- Sets the distance between two fixed blade rows in a turbomolecular pump and holds the lower row by its rim.
- Datum: the underside of the lower row. The next row's underside must lie at 8 mm.
- Each row is two loose sheet halves, 0.5 mm thick and 68.2 mm across, open inside 64 mm.
- The ring below ends at the datum in a 68.35 mm spigot, 1.2 mm high, above a 69.95 mm shoulder.
- The ring above has a 68.4 mm skirt that hangs 1 mm below the next row's underside.
- A rotor disc, 65 mm across, spins between the rows at 90,000 rpm. It is already in place when the spacer goes in from above.
- Everything stands in a 70 mm stainless bore, which reaches 70 °C during bake-out. A spring clamps the stack with 160 N.
- High vacuum. Three per pump, so 4,500 a year.

This ring must space, centre and trap, and still pass over the rotor. It is turned in 6061, with its end faces parallel.

- **Bore 66 mm.** It drops over the 65 mm disc in one piece and leaves 0.5 mm round the blade tips.
- **Skirt.** A 68.4 mm counterbore, 1.5 mm deep, laps the spigot below by 1 mm and takes the 0.5 mm sheet in the rest. The two halves cannot drift apart.
- **Spacing.** From the counterbore's shoulder to the top is 7.5 mm; with the sheet this makes the 8 mm pitch.
- **Top spigot, 68.35 mm and 1.2 mm high.** The next skirt comes down only 1 mm, so 0.2 mm stays open beside it. The 160 N therefore always goes through the blade rows' rims.
- **Outside 69.95 mm.** At 70 °C aluminium outgrows the stainless bore by about 70 x 6.4e-6 x 50 = 0.022 mm, less than the 0.05 mm play, so the stack stays free to settle under its spring.

CAD program (FreeCAD, mm):

```python
"""Tall spacer. z = 0 is the skirt's lower end, 1 mm below the underside of the lower blade row."""

import FreeCAD as App
import Part
from FreeCAD import Vector

SLIP = 0.05
THROAT_D = 66
STACK_BORE = 70
MID_ROTOR_HEIGHT = 3
MID_STATOR_HEIGHT, MID_STATOR_THICK = 3, 0.5
BLADE_GAP = 1
NEST_D, NEST_H, NEST_LAP = 68.4, 1.2, 1
MID_PITCH = MID_STATOR_HEIGHT + MID_ROTOR_HEIGHT + 2 * BLADE_GAP


def section(outside, inside):
    """Half section between two contours, to revolve."""
    points = [Vector(d / 2, 0, z) for d, z in outside + inside[::-1]]
    return Part.Face(Part.makePolygon(points + points[:1]))


def turned(outside, inside):
    return section(outside, inside).revolve(Vector(0, 0, 0), Vector(0, 0, 1), 360)


def spacer_contours(pitch):
    """The skirt traps a stator's rim and centres on the ring below."""
    top, d = pitch + NEST_LAP, STACK_BORE - SLIP
    nest_d, shoulder = NEST_D - SLIP, top - NEST_H
    seat = NEST_LAP + MID_STATOR_THICK
    c = 0.1  # broken edges
    outside = [
        (d - 2 * c, 0),
        (d, c),
        (d, shoulder - c),
        (d - 2 * c, shoulder),
        (nest_d, shoulder),
        (nest_d, top - c),
        (nest_d - 2 * c, top),
    ]
    inside = [
        (NEST_D + 2 * c, 0),
        (NEST_D, c),
        (NEST_D, seat),
        (THROAT_D + 2 * c, seat),
        (THROAT_D, seat + c),
        (THROAT_D, top - c),
        (THROAT_D + 2 * c, top),
    ]
    return outside, inside


TALL_SPACER = spacer_contours(MID_PITCH)

result = turned(*TALL_SPACER)
Part.show(result)
```
